An elastic fabric band closes the gap behind an exoskeleton's knee, and this part holds one end of it against a metal edge. The band is 24 mm wide and 1 mm thick, and always taut: its stretch runs from 10% at full bend to 75% when the knee is straight. Taking the band's middle line as datum, the edge has two M3 threads, one on that line and one 7 mm to the inner side; the band has matching holes. Of the two edges that carry such ends, the narrower is 22.6 mm wide, and from 5.3 mm on the outer side it belongs to a removable lid, which must take no screw. Screw heads are 5.7 mm across. Sweat and dust reach the place, trousers brush over it, and 200 are needed a year.

The band must be gripped across nearly its whole width, though both screws sit toward one side. A flat bar does that: 22 mm long, so it stays within the 22.6 mm edge and leaves only 1 mm of band free at each side.

The two 3.4 mm holes lie at the bar's middle and 7 mm from it. That leaves 11 mm beyond the middle screw to press on the band by stiffness alone, so I use 1.5 mm of stainless steel, which also stands sweat without a coating. A width of 8 mm takes the 5.7 mm heads with about 1 mm to spare on each side.

Corners are rounded to 2 mm, so they don't catch trousers. The outline and holes come from one laser cut, with no bending or threading. The cut alone would leave the edges square, though, and on the narrower edge the taut band bends outward over one of them, by about 28° when the knee is straight and about 120° at full bend, so it would fray there. I therefore have the bars tumbled after cutting, until all edges are free of burrs and rounded to about 0.2 mm.

CAD program (CadQuery, mm):

```python
"""Gaiter clamp."""

import cadquery as cq

CLEAR = {2: 2.4, 3: 3.4, 4: 4.5, 5: 5.5}
CLAMP_L, CLAMP_W, CLAMP_T, CLAMP_SCREWS = 22, 8, 1.5, (-7, 0)  # both screws go into the link, and none into its lid

clamp = (
    cq.Workplane("XY")
    .rect(CLAMP_L, CLAMP_W)
    .extrude(CLAMP_T)
    .edges("|Z")
    .fillet(2)
    .faces(">Z")
    .workplane(origin=(0, 0, CLAMP_T))
    .pushPoints([(-z, 0) for z in CLAMP_SCREWS])
    .hole(CLEAR[3])
    .faces("|Z")
    .edges()
    .fillet(0.2)  # by tumbling, as the taut band bends over an edge
)

result = clamp
```
